This housing carries one end of a rail cart's axle and takes 28 kN upward from it, in workshop dust; 480 are needed a year. From the axle's centre, the frame offers two flat seats at 90 mm, one above and one toward the cart's middle, each with two M16 threads 112 mm along from the axle, toward the cart's end and downward respectively. Measured outboard from the wheel's hub face, those threads are at 21 and 51, a 92 mm collar flange ends at 4, a 60 × 110 × 28 spherical roller bearing sits from 20 to 48 and must be free to move 2 each way, a 75 × 95 × 8 seal runs inboard of it, and a cover with a 16 mm spigot closes the housing at 66 with four M8 screws on a 68 mm radius.

The two seats suggest a corner-shaped box: a barrel round the bearing and two feet reaching out to the screws, 22 mm thick under their heads. The wheel load then presses the box straight onto its upper seat, and the screws only hold it there.

I sand-cast it in steel, with 1.5° of draft and 3 mm of stock on the seats. The barrel's 80 mm radius leaves about 25 mm of wall round the bearing. Bores and seats are milled in one set-up, so the axle's distance from both seats does not depend on re-clamping; three 6.6 mm holes hold the casting for that.

The body is 59 mm wide. Its bearing bore starts 11 mm in, which leaves 32 mm up to the cover's spigot for a 28 mm bearing. Inboard come the seal's bore and a 2 mm lip of 82 mm bore, close behind the collar's flange to keep dust off the seal. The lip stands 3 mm from the flange, which leaves 1 mm of clearance when the bearing has moved its full 2 mm outboard. A 60 mm body would bring the lip 1 mm nearer, and the turning flange would meet it there.

CAD program (FreeCAD, mm):

```python
"""Axle box. Z runs outboard along the axle from a plane 6 mm outboard of the wheel's hub face; X and Y point from the axle to the two seats."""

import FreeCAD as App
import Part
from FreeCAD import Vector
from math import atan2, cos, degrees, radians, sin, sqrt, tan

CLAMP_HOLE = 6.6  # holds a large piece on the mill's table
SEAT = 100  # from the axle to the frame's two plates; a liner and a shim on each bring the seats to 90
LINER_T = 7
BOX_SHIM = 3
AXLE_BEARING_OUTER, AXLE_SEAL_OUTER = 110, 95  # 22212 and DIN 3760
BOX_W = 60  # to the cover's face
BOX_FACE = 1  # the inner face, still 1 clear of the collar's flange when the bearing has moved 2 outboard
BARREL_R = 80
BOX_CORNER = 20
BOX_SEAT = SEAT - LINER_T - BOX_SHIM
FOOT_T, FOOT_L, FOOT_R, FOOT_BOLT, FOOT_PITCH, SPOT_D = 22, 130, 14, 112, 30, 26
BOX_SHOULDER = 12
BOX_LIP = 3  # where the lip ends, 2 from the inner face
BOX_LIP_D = 82
CAP_BOLT_R = 68
FOOT_HOLES = (BOX_W / 2 - FOOT_PITCH / 2, BOX_W / 2 + FOOT_PITCH / 2)
STOCK, DRAFT = 3, 1.5  # machining stock and draft of the castings
SEAL_EDGE = 1
PITCH = {3: 0.5, 4: 0.7, 5: 0.8, 6: 1, 8: 1.25, 10: 1.5, 12: 1.75, 16: 2}
CLEAR = {3: 3.4, 4: 4.5, 5: 5.5, 6: 6.6, 8: 9, 10: 11, 12: 13.5, 16: 17.5}
DRILL_POINT = 140


def revolved(points):
    """A round piece about Z from half its section, as (radius, z)."""
    wire = Part.makePolygon([Vector(r, 0, z) for r, z in points + points[:1]])
    return Part.Face(wire).revolve(Vector(0, 0, 0), Vector(0, 0, 1), 360)


def polar(radius, angle, at=(0, 0)):
    return at[0] + radius * cos(radians(angle)), at[1] + radius * sin(radians(angle))


def bolt_circle(radius):
    return [polar(radius, 45 + 90 * k) for k in range(4)]


def tap_drill(d):
    return round(d - PITCH[d] + 0.001, 1)


def tapped_hole(d, depth):
    """A blind thread down from z = 0, drilled two pitches deeper."""
    core, floor = tap_drill(d) / 2, depth + 2 * PITCH[d]
    point = core / tan(radians(DRILL_POINT / 2))
    return revolved([(0, 0), (d / 2, 0), (d / 2, -depth), (core, -depth), (core, -floor), (0, -floor - point)])


def blank_profile(z, inset):
    """The outline of the casting at height z, moved inward by inset."""
    seat, under = BOX_SEAT + STOCK + 1 - inset, BOX_SEAT - FOOT_T - 3 + inset
    end = -FOOT_L + inset
    corner = BOX_SEAT + 1 - BOX_CORNER - inset * tan(radians(22.5))
    barrel, radius = BARREL_R - inset, FOOT_R + inset

    # the fillet between foot and barrel keeps its centre at every height
    cy = under - radius
    cx = -sqrt((barrel + radius) ** 2 - cy ** 2)
    angle = degrees(atan2(cy, cx))
    foot = (cx, under)
    middle = polar(radius, (angle - 90) / 2, (cx, cy))
    tangent = polar(barrel, angle)

    def at(p):
        return Vector(p[0], p[1], z)

    def across(p):
        return Vector(p[1], p[0], z)

    straight = Part.makePolygon([
        across(foot), at((under, end)), at((seat, end)), at((seat, corner)),
        at((corner, seat)), at((end, seat)), at((end, under)), at(foot)])
    arcs = [
        Part.Arc(at(foot), at(middle), at(tangent)).toShape(),
        Part.Arc(at(tangent), at(polar(barrel, 225)), across(tangent)).toShape(),
        Part.Arc(across(tangent), across(middle), across(foot)).toShape()]
    return Part.Wire(straight.Edges + arcs)


def axle_box_blank():
    """The corner box as cast, with stock on its seats; it narrows from the cover's face toward the wheel."""
    inset = (BOX_W - BOX_FACE) * tan(radians(DRAFT))
    return Part.makeLoft([blank_profile(BOX_W, 0), blank_profile(BOX_FACE, inset)], True, True)


CAP_HOLES, CAP_THREAD = bolt_circle(CAP_BOLT_R), 18
BOX_CLAMPS = [(70, 70), (-72, 78), (78, -72)]


def foot_seats():
    """Where the heads of the four M16 screws bear."""
    under = BOX_SEAT - FOOT_T
    return [(Vector(*at), Vector(*way)) for z in FOOT_HOLES for at, way in (((-FOOT_BOLT, under, z), (0, -1, 0)), ((under, -FOOT_BOLT, z), (-1, 0, 0)))]


lip, seal, seat = BOX_LIP_D / 2, AXLE_SEAL_OUTER / 2, AXLE_BEARING_OUTER / 2
side = BOX_SEAT + 2 * SEAT
part = axle_box_blank().common(Part.makeBox(side, side, BOX_W, Vector(-2 * SEAT, -2 * SEAT, 0)))
part = part.cut(revolved([(0, 0), (lip, 0), (lip, BOX_LIP), (seal, BOX_LIP), (seal, BOX_SHOULDER - SEAL_EDGE), (seal + SEAL_EDGE, BOX_SHOULDER),
                          (seat, BOX_SHOULDER), (seat, BOX_W - 1), (seat + 1, BOX_W), (0, BOX_W)]))
for at, way in foot_seats():
    part = part.cut(Part.makeCylinder(CLEAR[16] / 2, 2 * FOOT_T, at, way * -1))
    part = part.cut(Part.makeCylinder(SPOT_D / 2, 6, at, way))
for x, y in CAP_HOLES:
    part = part.cut(tapped_hole(8, CAP_THREAD).translated(Vector(x, y, BOX_W)))
for x, y in BOX_CLAMPS:
    part = part.cut(Part.makeCylinder(CLAMP_HOLE / 2, BOX_W, Vector(x, y, 0)))

result = part
Part.show(result)
```
